- Joins the shank tube of a load-carrying exoskeleton leg to its foot, which swings on a ball bearing.
- Datum: the ball's centre, with the tube's axis running up from it.
- Tube: 25.4 mm outside, 3 mm wall, ending 40 mm above the datum. It must be able to shift 10 mm up or down, and must not turn. Three 4.1 mm holes run through it fore and aft, 10 mm apart, the middle one 68 mm up.
- Ankle pin: crosswise, 12.5 mm where this piece holds it; its head and washer bear on faces 40 mm apart.
- Foot's eye: 39 mm across, reaching 4.8 mm to one side of the datum and 7.3 mm to the other, on a neck 24 mm wide fore and aft. It pitches from −30° to 35°, and leans and turns 15° each way.
- Load: 750 N standing on one leg, 1.5 kN in a stumble.
- 20 needed yearly.

The foot's swing sets the gap. Leaning and turning 15° at once, the eye tilts 21°, and its rim reaches 19.5 sin 21° + 7.3 cos 21° = 13.8 mm from the middle, so the cheeks stand 28 mm apart. That leaves 6 mm for each cheek inside the 40 mm width. In a stumble the pin presses on them with 1,500 / (2 × 6 × 12.5) = 10 MPa, which is little.

A 4 mm web ties the cheeks in front. It stops 6 mm below the pin's axis, so that the neck can swing forward under it; the back is open.

Plain cheeks would be struck by the neck when the foot is pitched 35° as well. At their lower front corners, 28.5 mm from the pin's axis in the direction of the tilt, it reaches up to 28.5 tan 21° + 4.8 / cos 21° = 16.1 mm from the middle, which is 2 mm too far. So each cheek's inner face is milled 3 mm deeper there, from 8 mm below the pin's axis downward. The recess begins 12.8 mm ahead of the axis, and its 6 mm corner radius brings it to full depth at 18 mm. The corner then stands 17 mm from the middle, and the neck passes it with 0.9 mm to spare. Where the recess begins, 21.8 mm from the axis in the direction of the tilt, the neck reaches 21.8 tan 21° + 4.8 / cos 21° = 13.5 mm, which leaves 0.5 mm. The cheeks keep their full 6 mm round the pin.

Above is a slit socket of 25.5 mm bore. It reaches down to 30 mm, where the tube ends at its lowest setting. Two M5 screws pinch it, and an M4 screw enters one of the tube's holes, which sets length and direction.

Socket and fork are one piece of 7075, milled from a block. Both pin holes are reamed in line, or the pin would bind.

CAD program (OpenSCAD, mm):

```openscad
// Ankle fork. X runs up the shank, Y along the pin, Z forward.

$fn = 96;

TUBE_D = 25.4;
CLEAR_5 = 5.5;
LEAD = 0.5;  // lead-in chamfer
SOCKET_D = 33;
SOCKET_DEEP = 50;
LUG_HALF = 8;
LUG_OUT = 25;
PINCH_OUT = 19.5;
PINCH_AT = [7, 22];
SLIT = 1.6;
SAW_D = 63;
SAW_IN = 19;
SAW_OUT = 41.5;
LUG_ROOT = 13;
SOCKET_BORE = TUBE_D + 0.1;
INDEX_AT = 12;
INDEX_SEAT = 16;
FORK_MOUTH = 80;
FORK_HALF = 20;
FORK_GAP = 14;
FORK_BORE = 12.5;
eps = 0.01;

// A hole down from the origin, with a chamfered mouth.
module hole(d, deep, lead = 0) {
    translate([0, 0, -deep]) cylinder(d = d, h = deep + eps);
    if (lead > 0)
        translate([0, 0, -lead])
            cylinder(r1 = d / 2, r2 = d / 2 + lead + eps, h = lead + eps);
}

// A block between two limits on each axis.
module block(x, y, z) {
    translate([x[0], y[0], z[0]])
        cube([x[1] - x[0], y[1] - y[0], z[1] - z[0]]);
}

// A pocket along X, with rounded corners in Y and Z.
module pocket(y, z, start, end, radius) {
    translate([start, 0, 0]) rotate([90, 0, 90])
        linear_extrude(end - start)
            offset(r = radius) offset(delta = -radius)
                translate([y[0], z[0]]) square([y[1] - y[0], z[1] - z[0]]);
}

module socket_section() {
    difference() {
        circle(d = SOCKET_D);
        translate([-SOCKET_D, -LUG_ROOT - SOCKET_D]) square([2 * SOCKET_D, SOCKET_D]);
    }
    translate([-LUG_HALF, -LUG_OUT]) square([2 * LUG_HALF, LUG_OUT]);
}

// A pinch clamp for a leg tube along X, with its lug and slit toward -Z.
module tube_socket(root, end) {
    difference() {
        translate([root, 0, 0]) rotate([90, 0, 90])
            linear_extrude(end - root) socket_section();

        translate([end, 0, 0]) rotate([0, 90, 0])
            hole(SOCKET_BORE, SOCKET_DEEP, 2 * LEAD);

        translate([end - INDEX_AT, 0, SOCKET_D / 2])
            hole(8, SOCKET_D / 2 - INDEX_SEAT);
        translate([end - INDEX_AT, 0, INDEX_SEAT])
            hole(4, INDEX_SEAT);

        rotate([90, 0, 0]) linear_extrude(SLIT, center = true)
            hull()
                for (x = [-SAW_IN, SAW_IN])
                    translate([end + x, -SAW_OUT]) circle(d = SAW_D);

        for (back = PINCH_AT) translate([end - back, 0, -PINCH_OUT]) {
            translate([0, LUG_HALF, 0]) rotate([-90, 0, 0]) hole(CLEAR_5, LUG_HALF);
            translate([0, -LUG_HALF, 0]) rotate([90, 0, 0]) hole(5, LUG_HALF);
        }
    }
}

module cheek() {
    hull() {
        translate([0, -3]) circle(r = 18);
        translate([-10, 19]) circle(r = 8);
        translate([26, -21]) square([1, 48]);
    }
}

difference() {
    union() {
        rotate([90, 0, 0]) linear_extrude(2 * FORK_HALF, center = true) cheek();
        tube_socket(27, FORK_MOUTH);
    }
    pocket([-FORK_GAP, FORK_GAP], [-40, 23], -18 - eps, 22, 6);
    block([-18 - eps, -6], [-FORK_GAP, FORK_GAP], [0, 27 + eps]);
    // room for the foot's neck, pitched forward and tilted
    pocket([-FORK_GAP - 3, FORK_GAP + 3], [12, 40], -18 - eps, -8, 6);
    for (side = [-1, 1])
        rotate([-90 * side, 0, 0]) translate([0, 0, FORK_HALF])
            hole(FORK_BORE, FORK_HALF, LEAD);
}
```
